This small pin joins two acetal links of a robot's track. A robot has 92 of them, so plan for 276,000 a year.

Measured from the track's outer edge, the first link has a seat 1.9 mm wide and 0.6 mm deep. After it comes a 1.22 mm bore through a solid lug that ends 5.2 mm in. That link's bore goes on at the same size to 42.5 mm, broken by gaps. In the gaps sit the next link's knuckles, bored 1.4 mm, and these must swing freely.

The pin goes in from the outer edge with pliers or a small press. It may not work its way out, and neither end may stand proud. The track pulls at most 7.5 N. Floors are dusty and sometimes damp.

With 276,000 a year and a plain round shape, the pin is cold-headed from wire. Stainless steel 304 stands the damp floors.

The shank is 1.2 mm. It slips through the 1.22 mm bore and has 0.2 mm of play in the 1.4 mm knuckles, so only the last few millimetres need force. Directly under the head is a knurled band, 1.3 mm across and 4 mm long. It is 0.08 mm tight and ends 4.6 mm from the track's edge, so it grips only in the solid lug. A 0.2 mm taper leads it in, and a small chamfer leads in the tip.

The head is 1.8 mm wide and 0.4 mm high, and stops the pin in its seat. The whole pin is 42 mm long, so it lies 0.2 mm below the surface at the head and 0.3 mm at the tip.

The model, in build123d:

```python
"""Track pin. The shank slips through both links; the knurled band bites into the outer lug only, whose acetal sinks into the knurl."""

from build123d import *

BAR_L = 42.5
PIN_D, PIN_L, PIN_CHAMFER = 1.2, BAR_L - 0.5, 0.2
PIN_HEAD_D = 1.8
PIN_HEAD_H = 0.4
KNURL_D, KNURL_L, KNURL_LEAD = 1.3, 4, 0.2    # band under the head, 0.08 tight; its diamond knurl rises to 1.4
PIN_TIP_Z = PIN_HEAD_H - PIN_L  # z = 0 under its head
PIN_PROFILE = [(0, PIN_TIP_Z), (PIN_D / 2 - PIN_CHAMFER, PIN_TIP_Z), (PIN_D / 2, PIN_TIP_Z + PIN_CHAMFER), (PIN_D / 2, -KNURL_L - KNURL_LEAD), (KNURL_D / 2, -KNURL_L),
               (KNURL_D / 2, 0), (PIN_HEAD_D / 2, 0), (PIN_HEAD_D / 2, PIN_HEAD_H - PIN_CHAMFER), (PIN_HEAD_D / 2 - PIN_CHAMFER, PIN_HEAD_H), (0, PIN_HEAD_H)]

with BuildPart() as pin:
    with BuildSketch(Plane.XZ):
        Polygon(*PIN_PROFILE, align=None)
    revolve(axis=Axis.Z)

result = pin.part
```
